The setting screw of a pipette changes the piston's stroke by 0.75 mm a turn and drives the volume counter. Datum: the face that meets the nut at the largest setting; z up.
- Nut: M6 × 0.75, 12 mm long, fitted from above, with 14.4 mm of setting travel.
- Knob: above z 26.4, on a socket 12 deep for a 5 mm shaft with two flats 4.1 apart, closing by 0.5° a side. Held by an M2.5 × 6 screw from above.
- Counter ring: 2.8 thick, with a slot 6.9 × 5.2. It lies anywhere between z −25.5 and −4.7 as the spindle slides, and must always be driven.
- Piston head: bears on the foot at z −26, with a centring pin 2.8 across and 2.8 long.
- Axial load: 10 N.
- Thread errors go straight into the dose.

Because the thread measures the dose, I cut it in metal: stainless 303, which machines freely and doesn't rust. It is turned from bar and the flats are milled.

A collar 7.8 mm across and 2 thick makes the end stop. A relief 5 mm across and 1.5 long next to it lets the threading tool run out and the nut come right up to the face. The thread goes on to z 26.4, the nut's length plus the setting travel.

Above it a 5 mm journal is small enough for the nut to pass over. Its flats taper like the knob's socket and so bear along their whole length. It is tapped M2.5, 5 mm deep.

Below the collar the shank is 6.6 mm, with flats 5 mm apart over 23 mm, from z −26 to −3. That covers every position of the counter ring. A 3 mm socket in the foot, 4 deep, centres the piston head.

The model, in FreeCAD:

```python
"""Spindle."""

import math

import FreeCAD as App
import Part
from FreeCAD import Vector

DRAFT = 0.5
LEAST = 20
MOST = 200
PER_TURN = 10
OVERRUN = 6                                  # microlitres from each end of the range to its stop
THREAD_D, LEAD = 6, 0.75                     # M6 x 0.75
PER_UL = LEAD / PER_TURN
NUT_H = 12
THREAD_L = NUT_H + (MOST - LEAST + 2 * OVERRUN) * PER_UL
JOURNAL_D, JOURNAL_AF, JOURNAL_L = 5, 4.1, 12
RELIEF_D, RELIEF_L, SHOULDER_D, SHOULDER_L = 5, 1.5, 7.8, 2
SHANK_D, SHANK_AF, SHANK_L, SHANK_FLATS = 6.6, 5, 26, 23
KNOB_SCREW_D = 2.5
KNOB_TAP_DRILL = 2.05
KNOB_TAP = 5
KNOB_DRILL = 6.5
SOCKET_D, SOCKET_L = 3, 4                    # in the spindle's foot, for the piston head


def spindle_outline():
    """(radius, z) from the foot to the top; z = 0 is the collar's face under the thread."""
    shank, collar, relief, crest, journal = (d / 2 for d in (SHANK_D, SHOULDER_D, RELIEF_D, THREAD_D, JOURNAL_D))
    top = THREAD_L + JOURNAL_L
    return [(shank - 0.4, -SHANK_L), (shank, 0.4 - SHANK_L), (shank, -SHOULDER_L), (collar, -SHOULDER_L), (collar, 0), (relief, 0), (relief, RELIEF_L),
            (crest, RELIEF_L), (crest, THREAD_L - 0.5), (journal, THREAD_L), (journal, top - 0.3), (journal - 0.3, top)]


top = THREAD_L + JOURNAL_L
outline = [(0, -SHANK_L), *spindle_outline(), (0, top), (0, -SHANK_L)]
profile = Part.Face(Part.makePolygon([Vector(r, 0, z) for r, z in outline]))
part = profile.revolve(Vector(0, 0, 0), Vector(0, 0, 1), 360)

shank_flats = [
    Part.makeBox(SHOULDER_D, 2, SHANK_FLATS, Vector(-SHOULDER_D / 2, y, -SHANK_L))
    for y in (SHANK_AF / 2, -SHANK_AF / 2 - 2)
]

# the journal's flats taper like the knob's socket, and so bear along their whole length
near = JOURNAL_AF / 2
far = near + 2
lean = JOURNAL_L * math.tan(math.radians(DRAFT))
section = [(near, THREAD_L), (far, THREAD_L), (far + lean, top), (near - lean, top), (near, THREAD_L)]
journal_flats = [
    Part.Face(Part.makePolygon([Vector(-SHOULDER_D / 2, side * y, z) for y, z in section])).extrude(Vector(SHOULDER_D, 0, 0))
    for side in (1, -1)
]
for flat in shank_flats + journal_flats:
    part = part.cut(flat)

part = part.cut(Part.makeCylinder(KNOB_SCREW_D / 2, KNOB_TAP, Vector(0, 0, top - KNOB_TAP)))
part = part.cut(Part.makeCylinder(KNOB_TAP_DRILL / 2, KNOB_DRILL, Vector(0, 0, top - KNOB_DRILL)))
part = part.cut(Part.makeCylinder(SOCKET_D / 2, SOCKET_L, Vector(0, 0, -SHANK_L)))

result = part
Part.show(result)
```
